This is the fixed foot of a 258 kg robot arm. Datum: floor plane on the vertical axis, connectors toward −x.

- Plinth: four M16 anchors on a 300 mm square, 12 mm pins at ±(119, 159).
- Reducer: its fixed carrier seats at z 165, with pilot 120, nine M12 on a 160 circle from 0°, a 10 mm pin at −20° and an oil outlet at 260°, both at radius 80. Its turning parts reach radius 133 above z 170 and 158 above z 208; the column starts at z 255 with radius 172; its mastering lug sweeps radius 188 above z 263.6, and its switch finger radius 230 above z 266.
- Cable tube: 80 mm flange under the carrier.
- Floor cover: 340 mm, twelve M5 on 324, O-ring 300 x 3.
- Connector lid: 260 x 238 mm at x −205, eight M5.
- Harness: one M5 cable clip at radius 135, 215° and z 112; two M5 earth terminals under the deck at radius 52, 140° and 220°.
- Stop slider: 19.4 mm wide and 29° long, with a 2 mm lip at its inner foot, radius 151, ±31° about 247.5°. It hits one of two buffers, 20 x 40 x 146, with 35 kN.

Loads are 2,600 N m tilting, 7,500 when the shoulder hits its stop, and 2,200 N m twisting, 5,300 when the slider hits a buffer. The floor is hosed. It is lifted by a four-leg sling. We need 1,200 a year.

A closed drum with a deck across it suits this job: the reducer sits in a well above, the cables have a dry room below. I cast it in ductile iron in sand, because a weldment would need many seams and still all the machining.

The drum is 360 mm across with 12 mm walls. Even 7,500 N m bends the full ring with only about 7 MPa. Below the deck the connector opening takes a quarter of the ring away, but the stress stays low, so casting and stiffness set the wall. The deck is faced to 21 mm under the carrier and ribbed to the drum. 2,200 N m at 80 mm radius is 27.5 kN, or 3.1 kN for each M12, which friction holds. The end stop's 5,300 N m don't twist these screws: they pass from the slider's shelf through the drum to the foot, where they are about 6 kN at each anchor. But the slider is hit on one side only, so the reducer's bearings push the carrier sideways with about the same 35 kN, or 3.9 kN for each M12. With the drive's 3.1 kN that is 7 kN at most; an M12 of grade 12.9 clamps with about 70 kN, and at a friction of 0.15 holds 10 kN.

The slider's track is milled into a cast shelf between the two buffer pockets. A 2 mm undercut in its inner wall keeps the slider from climbing out. The pockets are open inward so that the buffers can bulge.

Oil leaves through a plug in the side, and a weep hole empties the well. The foot is 25 mm thick and carries four M12 threads for eyebolts. The outer walls have 1.3 to 1.5° of draft.

The connector box ends at z 260, 3.6 mm under the column's lug. A sand casting of this height can be 2 mm out, so a box up to z 262, with a gap of only 1.6 mm, could foul the lug. At z 260 the tallest box still leaves 1.6 mm for the error of the lug, which is cast too, but only 9 mm above the column's machined seat. The lid, which ends at z 258, fits.

The model, in build123d:

```python
"""Base."""

import functools
import math
from typing import NamedTuple
from build123d import *

TRAVEL = {"a1": (-185, 185), "a2": (-95, 155), "a3": (-228, 85), "a4": (-350, 350), "a5": (-130, 130), "a6": (-350, 350)}
OVERRUN = 2  # degrees from the end of a range to its buffer, at most; A4 and A6 have nothing to run into
LEAD = 0.5  # lead-in chamfer
GRIP = 0.03  # comes off the hole of a pin that is pressed in
DRAFT = math.tan(math.radians(1.5))  # on the castings' walls
PITCH = {3: 0.5, 4: 0.7, 5: 0.8, 6: 1, 8: 1.25, 10: 1.5, 12: 1.75, 16: 2}
CORE_DRILL = {3: 2.5, 4: 3.3, 5: 4.2, 6: 5, 8: 6.8, 10: 8.5, 12: 10.2, 16: 14}
CLEARANCE = {3: 3.4, 4: 4.5, 5: 5.5, 6: 6.6, 8: 9, 10: 11, 12: 13.5, 16: 17.5}
HEAD = {3: (5.5, 2.5), 4: (7, 3), 5: (8.5, 4), 6: (10, 5), 8: (13, 6), 10: (16, 8), 12: (18, 10), 16: (24, 14)}  # across, key
PLUG_D = 10
PLUG_PITCH = 1
PLUG_L = 8
PIN_D = 10
PIN_L = 20
MARK_D, MARK_DEPTH = 4, 4  # mastering: a gauge's two pins enter a hole on each side of a joint when it stands at zero
MARK_FLAT_Y, MARK_FLAT_H, MARK_FLAT_R = -159, 8, 8  # the base's mastering hole starts on a milled flat
CLIP_REACH = {18: 16, 20: 17, 32: 24, 36: 26}
FOOT_HALF, FOOT_REAR, FOOT_T, FOOT_CORNER = 185, 205, 25, 35
ANCHOR_SQUARE, ANCHOR_D, FOOT_PIN_D, FOOT_PIN_AT = 300, 18, 12, (119, 159)
EYE_THREAD, EYES = 12, ((168, 122), (-178, 167))  # on both sides, for the DIN 580 eyebolts of a four-leg sling; each eye turns in a radius of 27
DRUM_R, DRUM_TOP_R, DRUM_H, DRUM_WALL = 180, 175, 250, 12
FLOOR_OPENING = 284
FLOOR_D = 340
FLOOR_RECESS = 9
FLOOR_CIRCLE = 324
FLOOR_RING, FLOOR_GROOVE = (300, 3), (4, 2.3)  # bore and cord; width and depth
NECK_HALF, NECK_H, BOX_HALF, BOX_DEPTH, BOX_H = 128, 246, 136, 30, 260  # the column's lug sweeps over the box, from z 263.6 up
WINDOW_HALF, WINDOW_Z = 108, (42, 236)
DECK_Z, DECK_LOW, DECK_T, DECK_SEAT_R, DECK_RIB = 165, 142, 16, 106, 8
DECK_UNDER_Z, DECK_UNDER_R, PILOT_DEPTH = 144, (40, 91), 6  # a faced ring under the deck; the seats of the reducers' pilots
DRAIN_ANGLE, DRAIN_Z, OIL_WAY_D, WEEP_ANGLE, WEEP_D = 260, 152.5, 6, 240, 8  # oil and wash water run out at the side
BREATHER_Z, BREATHER_WAY_D = 16, 5  # vents and drains the cable room, just over its floor
BASE_EARTH_R = 52
BASE_EARTH_ANGLES = (140, 220)
LOOP_R = 111
BASE_CLIP_ANGLE = 215
BASE_CLIP_Z = 112
LID_HALF = 130
LID_Z = (20, 258)
LID_EDGE = 7
GASKET_GAP = 4
GASKET_W = 8
CABLE_TUBE_D = 60
CABLE_TUBE_FLANGE = 80
CABLE_TUBE_Z = (154, 309)
DOG_ANGLE = 67.5
DOG_HALF = 17
SLIDER_HALF = 14.5
TOOTH_HALF = 7
TRACK_R, TRACK_Z, TRACK_WALL, TRACK_END = (141, 161), (166, 204), 6, 12  # the last in degrees
TRACK_UNDERCUT = (2, 6)  # in the inner wall, for the lip that keeps the slider down: depth, height
A1_BUFFER_R, A1_BUFFER_Z, A1_BUFFER_ARC = (142, 162), (165, 205), 55
TRACK_ANGLE, SLIDER_SWING = DOG_ANGLE + 180, TRAVEL["a1"][1] + OVERRUN + DOG_HALF + TOOTH_HALF - 180
TRACK_HALF = SLIDER_SWING + SLIDER_HALF
A1_BUFFER_ANGLES = [TRACK_ANGLE + s * (TRACK_HALF + A1_BUFFER_ARC / 2) for s in (-1, 1)]


class Cycloid(NamedTuple):
    """A cycloidal reducer; heights run from the seat of its case toward the carrier's face."""
    body: float
    spigot: float
    flange: float
    flange_t: float
    face: float
    carrier: float
    pilot: float
    case_bolts: tuple  # circle, count, thread
    carrier_bolts: tuple
    shaft: float
    ratio: int


A1_UNIT = Cycloid(264, 8, 312, 22, 90, 200, 120, (292, 16, 10), (160, 9, 12), 86, 30)
ORIGIN = (0, 0, 0)
PX = (1, 0, 0)
PY = (0, 1, 0)
NY = (0, -1, 0)
PZ = (0, 0, 1)
NZ = (0, 0, -1)


def frame(origin, z, x=None):
    """A plane at origin whose normal is z."""
    return Plane(origin, x_dir=x or (PZ if abs(Vector(z).X) > 0.5 else PX), z_dir=z)


def polar(r, degrees):
    return r * math.cos(math.radians(degrees)), r * math.sin(math.radians(degrees))


def ring_of(plane, circle, count, start=0.0):
    return [plane.from_local_coords(polar(circle / 2, start + 360 * k / count)) for k in range(count)]


def corners(points):
    """A closed outline whose points (u, v, size) become chamfers."""
    out = []
    for before, p, after in zip(points[-1:] + points[:-1], points, points[1:] + points[:1]):
        for q in (before, after) if len(p) > 2 else (p,):
            part = p[2] / math.dist(p[:2], q[:2]) if len(p) > 2 else 0
            out.append((p[0] + (q[0] - p[0]) * part, p[1] + (q[1] - p[1]) * part))
    return out


def outline(plane, points, radius=0):
    """A flat face through points, with round corners."""
    face = Face(Wire.make_polygon([(*p, 0) for p in points]))
    return (face.fillet_2d(radius, face.vertices()) if radius else face).moved(plane.location)


def box_outline(plane, u, v, radius=0):
    return outline(plane, [(u[0], v[0]), (u[1], v[0]), (u[1], v[1]), (u[0], v[1])], radius)


def half_section(points):
    """The sketch (radius, height) of a piece that is turned about z."""
    return outline(Plane.XZ, corners(points))


def turned(points, plane=Plane.XY):
    return Solid.revolve(half_section(points), 360, Axis.Z).moved(plane.location)


def barrel(rows, plane=Plane.XY):
    """A solid through rows (height, radius)."""
    return turned([(0, rows[0][0]), *((r, h) for h, r in rows), (0, rows[-1][0])], plane)


def sleeve(bore, outside, low, high, edge=0):
    edge = (edge,) if edge else ()
    return [(bore / 2, low), (outside / 2, low, *edge), (outside / 2, high, *edge), (bore / 2, high)]


def lofted(faces, ruled=True):
    return Solid.make_loft([f.outer_wire() for f in faces], ruled)


def block(x, y, z):
    return Solid.make_box(x[1] - x[0], y[1] - y[0], z[1] - z[0], Plane((x[0], y[0], z[0])))


def sector(radii, heights, middle, half):
    """A piece of a ring about z, so many degrees each way from middle."""
    return Solid.revolve(half_section(sleeve(2 * radii[0], 2 * radii[1], *heights)), 2 * half, Axis.Z).rotate(Axis.Z, middle - half)


def arc_outline(radii, half, z=0):
    """A flat piece of a ring, so many degrees each way from +x."""
    inner, outer = ([(*polar(r, s * half), z) for s in (-1, 0, 1)] for r in radii)
    return Face(Wire([Edge.make_three_point_arc(*outer), Edge.make_line(outer[2], inner[2]), Edge.make_three_point_arc(*inner[::-1]), Edge.make_line(inner[0], outer[0])]))


def across_x(x):
    """Sketch coordinates are y, z."""
    return frame((x, 0, 0), PX, PY)


def across_y(y):
    """Sketch coordinates are x, z."""
    return frame((0, y, 0), NY, PX)


def tapered_slot(plane, a, ra, b, rb):
    """The outline round two circles that lie on the plane's second axis, at a and b."""
    s = (ra - rb) / (b - a)
    c = math.sqrt(1 - s * s)
    p, q = (ra * c, a + ra * s), (rb * c, b + rb * s)
    p2, q2, way = (-p[0], p[1]), (-q[0], q[1]), math.copysign(1, b - a)
    edges = [Edge.make_line(p, q), Edge.make_three_point_arc(q, (0, b + way * rb), q2), Edge.make_line(q2, p2), Edge.make_three_point_arc(p2, (0, a - way * ra), p)]
    return Face(Wire(edges)).moved(plane.location)


class Holes(NamedTuple):
    """Holes that enter at points along way. thread: its length; sink: counterbore (diameter, depth); lead: chamfer."""
    at: list
    way: tuple
    d: float
    depth: float
    thread: float = 0
    through: bool = False
    sink: tuple = ()
    lead: float = 0
    pitch: float = 0
    flat: bool = False
    reamed: bool = False
    point: float = 140


def tapped(at, way, size, length, through=False):
    return Holes(at, way, size, length + (0 if through else 3 * PITCH[size]), length, through)


def clear(at, way, size, depth, sink=0):
    return Holes(at, way, CLEARANCE[size], depth, through=True, sink=(HEAD[size][0] + (1 if size < 8 else 2), sink) if sink else ())


def seat(at, way, d, depth, lead=LEAD):
    """A flat-bottomed bore."""
    return Holes([Vector(at)], way, d, depth, lead=lead, flat=True)


def terminal_threads(*planes):
    """For the M5 screws of earth leads or cable clips, which stand on the planes."""
    return tapped([p.origin for p in planes], tuple(-planes[0].z_dir), 5, 8)


def pin_holes(at, way, grip=GRIP):
    """A pin is pressed home in one piece, and slides into its mate."""
    return Holes(at, way, PIN_D - grip, PIN_L / 2 + (0 if grip > 0 else 0.5), lead=0.3, reamed=True)


def carrier_pin(plane, u):
    """Where the pin stands that clocks a reducer's carrier, between two of its screws."""
    return ring_of(plane, u.carrier_bolts[0], 1, 180 / u.carrier_bolts[1])


def mark(at, way, depth=MARK_DEPTH):
    """One of a joint's two mastering holes."""
    return Holes([Vector(at) - Vector(way) * 2], tuple(way), MARK_D, depth + 2, reamed=True, point=118)


def inward_at(r, angle, z):
    """A point on a drum about z, and the way from there to the axis."""
    return [Vector(*polar(r, angle), z)], (*polar(-1, angle), 0)


def drill_size(h):
    return h.d if not h.thread else h.d - h.pitch if h.pitch else CORE_DRILL[h.d]


def sink(*sets):
    """Cuts sets of holes out of the part that is being built."""
    for h in sets:
        r, tip = h.d / 2, drill_size(h) / 2
        mouth = [(h.sink[0] / 2, 0), (h.sink[0] / 2, h.sink[1]), (r, h.sink[1])] if h.sink else [(r + h.lead, 0), (r, h.lead)] if h.lead else [(r, 0)]
        if h.through or h.flat:
            floor = [(r, h.depth), (0, h.depth)]
        else:
            floor = ([(r, h.thread), (tip, h.thread)] if h.thread else []) + [(tip, h.depth), (0, h.depth + tip / math.tan(math.radians(h.point / 2)))]
        tool = turned([(0, 0), *mouth, *floor])
        add([tool.moved(frame(p, h.way).location) for p in h.at], mode=Mode.SUBTRACT)


DECK = frame((0, 0, DECK_Z), NZ)
BOX_FACE = across_x(-FOOT_REAR)
FLOOR_SEAT, A1_MARK_X, OIL_WAY_R = frame((0, 0, FLOOR_RECESS), PZ), 69, A1_UNIT.carrier_bolts[0] / 2
BASE_EARTHS = [frame((*polar(BASE_EARTH_R, a), DECK_UNDER_Z), NZ, (*polar(1, a + math.copysign(90, 180 - a)), 0)) for a in BASE_EARTH_ANGLES]
BASE_CLIP = frame((*polar(LOOP_R + CLIP_REACH[32], BASE_CLIP_ANGLE), BASE_CLIP_Z), NZ, (*polar(1, BASE_CLIP_ANGLE), 0))
DRAIN_R, BASE_MARK = DRUM_R - 2.5, Vector(A1_MARK_X, MARK_FLAT_Y, DRUM_H - 10)
MARK_FLAT_ENDS = [BASE_MARK + Vector(x, -MARK_FLAT_R, -MARK_FLAT_H / 2) for x in (-MARK_D, 3 * MARK_D)]
LID_ROWS = (LID_Z[0] + LID_EDGE, sum(LID_Z) / 2, LID_Z[1] - LID_EDGE)
LID_SCREWS = [(s * (LID_HALF - LID_EDGE), z) for s in (-1, 1) for z in LID_ROWS] + [(0, z) for z in LID_ROWS[::2]]
BASE_HOLES = {
    "anchors": Holes(ring_of(Plane.XY, ANCHOR_SQUARE * math.sqrt(2), 4, 45), PZ, ANCHOR_D, FOOT_T, through=True),
    "pins": Holes([Vector(s * FOOT_PIN_AT[0], s * FOOT_PIN_AT[1], 0) for s in (1, -1)], PZ, FOOT_PIN_D, FOOT_T, through=True),
    "eyes": tapped([Vector(x, s * y, 0) for x, y in EYES for s in (1, -1)], PZ, EYE_THREAD, FOOT_T, True),
    "pilot": seat(DECK.origin, NZ, A1_UNIT.pilot, PILOT_DEPTH),
    "tube": seat((0, 0, DECK_Z - PILOT_DEPTH), NZ, CABLE_TUBE_FLANGE, DECK_Z - PILOT_DEPTH - CABLE_TUBE_Z[0]),
    "carrier": clear(ring_of(DECK, *A1_UNIT.carrier_bolts[:2]), NZ, 12, DECK_Z - DECK_UNDER_Z),
    "pin": pin_holes(carrier_pin(DECK, A1_UNIT), NZ),
    "lid": tapped([BOX_FACE.from_local_coords(p) for p in LID_SCREWS], PX, 5, 9),
    "recess": seat(ORIGIN, PZ, FLOOR_D + 2, FLOOR_RECESS, 0),
    "floor": tapped(ring_of(FLOOR_SEAT, FLOOR_CIRCLE, 12, 15), PZ, 5, 8),
    "oil way": Holes([Vector(*polar(OIL_WAY_R, DRAIN_ANGLE), DECK_Z)], NZ, OIL_WAY_D, DECK_Z - DRAIN_Z),  # under that of the reducer's carrier
    "drain": Holes(*inward_at(DRAIN_R, DRAIN_ANGLE, DRAIN_Z), PLUG_D, DRAIN_R - OIL_WAY_R + 4, PLUG_L + 2, pitch=PLUG_PITCH, point=118),
    "well weep": Holes(*inward_at(DRUM_R, WEEP_ANGLE, DECK_Z - 0.5), WEEP_D, DRUM_R - TRACK_R[0] + TRACK_WALL + 2),
    "breather": Holes([Vector(0, -FOOT_HALF, BREATHER_Z)], PY, PLUG_D, PLUG_L + 6, PLUG_L + 2, pitch=PLUG_PITCH, point=118),
    "air way": Holes([Vector(0, -FOOT_HALF, BREATHER_Z)], PY, BREATHER_WAY_D, FOOT_HALF - FLOOR_OPENING / 2 + 2, through=True),
    "mark": mark(BASE_MARK, PY),
    "earth": terminal_threads(*BASE_EARTHS),
    "clip": terminal_threads(BASE_CLIP),
}


def window_outline(plane, margin=0):
    return box_outline(plane, (-WINDOW_HALF - margin, WINDOW_HALF + margin), (WINDOW_Z[0] - margin, WINDOW_Z[1] + margin), 12 + margin)


@functools.cache
def base_body():
    lean = lambda z: DRAFT * z
    foot = lofted([box_outline(Plane.XY.offset(z), (-FOOT_REAR, FOOT_HALF - lean(z)), (lean(z) - FOOT_HALF, FOOT_HALF - lean(z)), FOOT_CORNER) for z in (0, FOOT_T)])
    neck = lofted([box_outline(Plane.XY.offset(z), (10 - FOOT_REAR, -90), (lean(z) - NECK_HALF - 2, NECK_HALF + 2 - lean(z))) for z in (5, NECK_H)])
    rim = lofted([box_outline(Plane.XY.offset(z), (-FOOT_REAR, BOX_DEPTH - FOOT_REAR + 4 - lean(z)), (lean(z) - BOX_HALF - 2, BOX_HALF + 2 - lean(z))) for z in (5, BOX_H)])
    drum = turned([(0, 5), (DRUM_R + 3, 5), (DRUM_R + 3, FOOT_T - 1), (DRUM_R, FOOT_T + 3), (DRUM_TOP_R, DRUM_H, 2), (0, DRUM_H)])
    return foot.fuse(neck, rim, drum).clean()


@functools.cache
def base_room():
    """What the cores leave: the cable room under the deck, the well of the reducer, and the connector box"""
    low, top, under = DRUM_R - DRUM_WALL, DRUM_TOP_R - DRUM_WALL, DECK_Z - 4 - DECK_T + 3
    room = turned([(0, -1), (low, -1), (low, FLOOR_RECESS - 3), (FLOOR_OPENING / 2, FLOOR_RECESS - 3), (FLOOR_OPENING / 2, FOOT_T, 2), (low, FOOT_T, 4), (low - 3, under, 8),
                   (DECK_SEAT_R + 8, under), (DECK_SEAT_R, DECK_LOW), (CABLE_TUBE_D / 2, DECK_LOW, 3), (CABLE_TUBE_D / 2, DECK_Z + 4), (DECK_SEAT_R, DECK_Z + 4),
                   (DECK_SEAT_R + 5, DECK_Z - 4), (top + 1, DECK_Z - 4, 6), (top, DRUM_H + 20), (0, DRUM_H + 20)])
    rib = Solid.extrude(outline(across_y(DECK_RIB / 2), [(98, DECK_Z - 8), (98, DECK_LOW - 8), (low + 4, 80), (low + 4, DECK_Z - 8)]), (0, -DECK_RIB, 0))
    window = Solid.extrude(window_outline(BOX_FACE.offset(-10)), (40, 0, 0)).fuse(Solid.extrude(window_outline(BOX_FACE.offset(-10), GASKET_W + 0.5), (10 + GASKET_GAP, 0, 0)))
    neck = Solid.extrude(outline(across_x(18 - FOOT_REAR), [(9 - NECK_HALF, FOOT_T), (NECK_HALF - 9, FOOT_T), (NECK_HALF - 14, NECK_H - 9), (14 - NECK_HALF, NECK_H - 9)], 10), (75, 0, 0))
    box = window.fuse(neck).cut(barrel([(DECK_LOW - 6, DRUM_R - 3), (DRUM_H, DRUM_TOP_R)]))
    pockets = [sector((TRACK_R[0] - TRACK_WALL - 1, A1_BUFFER_R[1]), (A1_BUFFER_Z[0], DRUM_H), a, A1_BUFFER_ARC / 2) for a in A1_BUFFER_ANGLES]  # open inward, where the buffers bulge
    shelf = sector((TRACK_R[0] - TRACK_WALL, low), (DECK_Z - 8, TRACK_Z[1]), TRACK_ANGLE, TRACK_HALF + A1_BUFFER_ARC + TRACK_END).cut(*pockets, sector(TRACK_R, (TRACK_Z[0], DRUM_H), TRACK_ANGLE, TRACK_HALF + 1))
    drain = block((100, low + 2), (-11, 11), (DECK_LOW - 1, DECK_Z - 1)).rotate(Axis.Z, DRAIN_ANGLE)
    boss = barrel([(BASE_CLIP_Z - under - 2, 10), (0, 8)], BASE_CLIP)
    return room.cut(*[rib.rotate(Axis.Z, a) for a in (0, 60, 120, 240, 300)], shelf, drain).fuse(box).cut(boss).clean()


with BuildPart() as base:
    add(base_body())
    add(base_room(), mode=Mode.SUBTRACT)
    add(barrel([(DECK_Z, DECK_SEAT_R + 6), (DECK_Z + 6, DECK_SEAT_R + 6)]), mode=Mode.SUBTRACT)
    revolve(half_section(sleeve(*(2 * r for r in DECK_UNDER_R), DECK_LOW - 1, DECK_UNDER_Z)), Axis.Z, mode=Mode.SUBTRACT)
    revolve(half_section(sleeve(sum(FLOOR_RING) - FLOOR_GROOVE[0], sum(FLOOR_RING) + FLOOR_GROOVE[0], FLOOR_RECESS, FLOOR_RECESS + FLOOR_GROOVE[1])), Axis.Z, mode=Mode.SUBTRACT)
    extrude(arc_outline((TRACK_R[0] - TRACK_UNDERCUT[0], TRACK_R[0] + 1), TRACK_HALF + 1, TRACK_Z[0]).rotate(Axis.Z, TRACK_ANGLE), TRACK_UNDERCUT[1], dir=PZ, mode=Mode.SUBTRACT)
    start, end = MARK_FLAT_ENDS
    extrude(tapered_slot(frame(start, PZ, NY), 0, MARK_FLAT_R, end.X - start.X, MARK_FLAT_R), MARK_FLAT_H, dir=PZ, mode=Mode.SUBTRACT)
    sink(*BASE_HOLES.values())

result = base.part
```
